- Needed: 60 a year, for both knees of a powered leg frame.
- It joins the knee drive to the thigh link and stops the knee at both ends.
- Datum: knee axis; x runs up the thigh, y across it, in mm.
- Drive housing: M6 threads at (60, ±38) and (111, ±34), with 8 mm hollow dowels round the first two.
- Thigh link: 40 wide, begins at x 124; M6 screws at (132, 0), (153, ±7.5) and (169, ±7.5); 6 mm dowels at (144, 0) and (179, 0). A cable clip's M4 screw sits at (153, 0).
- The shank's arm turns in the same plane: hub radius 32, arm 40 wide, from straight (−x) to 120° bent, through −y. Hard contact 5° outside that.
- Rubber stop pads are 18 × 14 × 12.
- Encoder plate: M4 screws at (−44.6, 40.1), (20.5, 56.4), (73, −38), (94, 38); 4 mm dowels at (−4.2, 59.9), (94, −38). The encoder's 2.8 mm lead crosses to the drive's side near (96, 12).
- The cover's outlet for the link is 42 wide.
- Loads: 110 Nm about the axis, 101 Nm bending sideways.

Two jobs share one flat plate: a ring that stops the arm, and a tongue that carries the thigh link.

The tongue can be only 40 mm wide to leave through the cover, so thickness has to carry the sideways bending. At 12 mm, 101 Nm on 40 × 12² / 6 = 960 mm³ is 105 MPa. At the first link screw 34 mm are left, and it is 124 MPa. The 110 Nm bends the tongue in its own plane as well: on 12 × 40² / 6 = 3200 mm³ that adds 34 MPa at the edges, so the peak is 158 MPa, about a third of the yield strength of 7075-T6. Walking repeats such loads, so the plate is 7075. The two dowels, 35 mm apart, take the 110 Nm as 3.1 kN each, so the M6 threads are left with the bending.

The ring has a 69 mm bore round the hub and 66 mm outside radius. Its ends stop the arm 5° outside the range, and pockets hold the rubber pads 3.2 mm proud so that they touch first. Round windows lighten the ring and the area over the motor; the large one also lets the encoder's lead through.

Milled from plate, with all features straight through, it fits either knee.

The model, in OpenSCAD:

```openscad
// Knee yoke.

$fn = 180;

KNEE_RANGE = [0, 120];
CLEAR_6 = 6.6;

function polar(r, angle) = [r * cos(angle), r * sin(angle)];

// Points and their twins across the x axis.
function both(points) = [for (p = points, s = [1, -1]) [p[0], s * p[1]]];

HOUSING_R = 46;
TAIL_X = 120;
TAIL_Y = 45;
YOKE_SCREWS = both([[60, 38], [111, 34]]);
DOWEL_D = 6;
RING_DOWELS = [YOKE_SCREWS[0], YOKE_SCREWS[1]];
RING_DOWEL_D = 8;
PLATE_T = 12;
LINK_W = 40;
// from a sleeve's end; one hole only lies where the plate bends most
LAP = concat([[8, 0]], both([[29, 7.5], [45, 7.5]]));
LAP_DOWELS = [[20, 0], [55, 0]];
LAP_L = 62;
THIGH_SLEEVE = [124, 301];
THIGH_LAP = [for (p = LAP) [THIGH_SLEEVE[0] + p[0], p[1]]];
THIGH_DOWELS = [for (p = LAP_DOWELS) [THIGH_SLEEVE[0] + p[0], p[1]]];
CLIP_X = [153, 257];
TONGUE_X = THIGH_SLEEVE[0] + LAP_L;
YOKE_R = 66;
YOKE_BORE = 34.5;
OVERTRAVEL = 5;
YOKE_WINDOWS = concat([[54, [78, 0]]], [for (a = [58, 82, 106]) [18, polar(50, a)]]);  // size and place
BUFFER = [18, 14];
BUFFER_X = 47;
BUFFER_PROUD = 3.2;  // it takes 4 J before the arm meets metal
SWING = [KNEE_RANGE[0] - 180, KNEE_RANGE[1] - 180];  // the arm's ends, from the tail
PLATE_POSTS = [polar(60, 138), [73, -38], polar(60, 70), [94, 38]];
PLATE_DOWELS = [polar(60, 94), [94, -38]];
PLATE_DOWEL_D = 4;

// Angles of the arm at its two stops, each with the side on which the yoke lies.
STOP_FACES = [[SWING[0] - OVERTRAVEL, -1], [SWING[1] + OVERTRAVEL, 1]];

module oblong(x0, x1, y0, y1) {
    translate([x0, y0]) square([x1 - x0, y1 - y0]);
}

module sector(start, end, r = 300) {
    polygon(concat([[0, 0]], [for (k = [0:4]) polar(r, start + (end - start) * k / 4)]));
}

// A circle about the origin, drawn out along x into a tail of half width y with rounded corners.
module drop(r, x, y, corner) {
    hull() {
        circle(r);
        for (s = [1, -1]) translate([x - corner, s * (y - corner)]) circle(corner);
    }
}

module inside_eased(r) {
    offset(r = -r) offset(delta = r) children();
}

module outside_eased(r) {
    offset(r = r) offset(delta = -r) children();
}

module holes(points, d) {
    for (p = points) translate(p) circle(d = d);
}

module housing_outline() {
    drop(HOUSING_R, TAIL_X, TAIL_Y, 12);
}

module stop_buffer_flat() {
    offset(r = 3.2) square([BUFFER[0] - 2 * 3.2, BUFFER[1] - 2 * 3.2], center = true);
}

module buffer_seats() {
    for (stop = STOP_FACES)
        rotate(stop[0])
            translate([BUFFER_X, stop[1] * (LINK_W / 2 - BUFFER_PROUD + BUFFER[1] / 2)])
                stop_buffer_flat();
}

// A flat ring round the hub, open where the arm swings: its two ends are the hard stops.
module yoke() {
    difference() {
        outside_eased(2) difference() {
            inside_eased(7) union() {
                circle(YOKE_R);
                housing_outline();
                oblong(TAIL_X - 10, TONGUE_X, -LINK_W / 2, LINK_W / 2);
            }
            sector(SWING[0], SWING[1]);
            for (stop = STOP_FACES)
                rotate(stop[0]) oblong(0, 200, -LINK_W / 2, LINK_W / 2);
            circle(YOKE_BORE);
        }
        for (window = YOKE_WINDOWS) translate(window[1]) circle(d = window[0]);
        buffer_seats();
        holes(YOKE_SCREWS, CLEAR_6);
        holes(RING_DOWELS, RING_DOWEL_D);
        holes(PLATE_POSTS, 4);
        holes(PLATE_DOWELS, PLATE_DOWEL_D);
    }
}

linear_extrude(height = PLATE_T, center = true)
    difference() {
        yoke();
        holes(THIGH_LAP, 6);
        holes(THIGH_DOWELS, DOWEL_D);
        holes([[CLIP_X[0], 0]], 4);
    }
```
